When a robot's base is lowered on its stand, two of these parts bring it to the same place each time. They sit opposite each other on an 800 mm circle, each in a 36 mm bore that is 7 mm deep in the base and 6 mm deep in the stand. An M24 fixing bolt runs through the middle of each. The bolts normally carry the robot's 5,500 N m of turning torque, but the parts must survive it if the bolts ever slip. 800 a year.

A ring round the bolt locates the base without extra holes. It is turned from C45 bar to 35.96 mm outside, which leaves 0.04 mm of play in each bore. Across both bores the base can shift 0.04 mm at each ring, or turn by 0.04 / 400 rad. That is 0.24 mm at 2.4 m.

The bores add up to 13 mm and the sleeve is 12 mm long, so the base lands on its own faces and never on the ring. A 27 mm bore clears the M24 bolt by 1.5 mm all round and leaves a 4.5 mm wall.

If the bolts slip, each sleeve takes 5,500 / 0.8 = 6.9 kN. Over 36 x 5 mm, which is what the chamfers leave, that is 38 MPa, well within C45. Chamfers of 0.5 mm on all edges help it into the bores.

The model, in FreeCAD:

```python
"""Guide sleeve."""

import FreeCAD as App
import Part
from FreeCAD import Vector

LEAD_IN = 0.5
SLIP = 0.04

GUIDE_D = 36
GUIDE_L = 12


def spin(profile):
    """Revolves a profile of (diameter, z) about Z."""
    points = [Vector(d / 2, 0, z) for d, z in profile]
    face = Part.Face(Part.makePolygon(points + points[:1]))
    return face.revolve(Vector(0, 0, 0), Vector(0, 0, 1), 360)


outside = GUIDE_D - SLIP
inside = 27

result = spin([
    (outside - 2 * LEAD_IN, 0),
    (outside, LEAD_IN),
    (outside, GUIDE_L - LEAD_IN),
    (outside - 2 * LEAD_IN, GUIDE_L),
    (inside + 2 * LEAD_IN, GUIDE_L),
    (inside, GUIDE_L - LEAD_IN),
    (inside, LEAD_IN),
    (inside + 2 * LEAD_IN, 0),
])
Part.show(result)
```
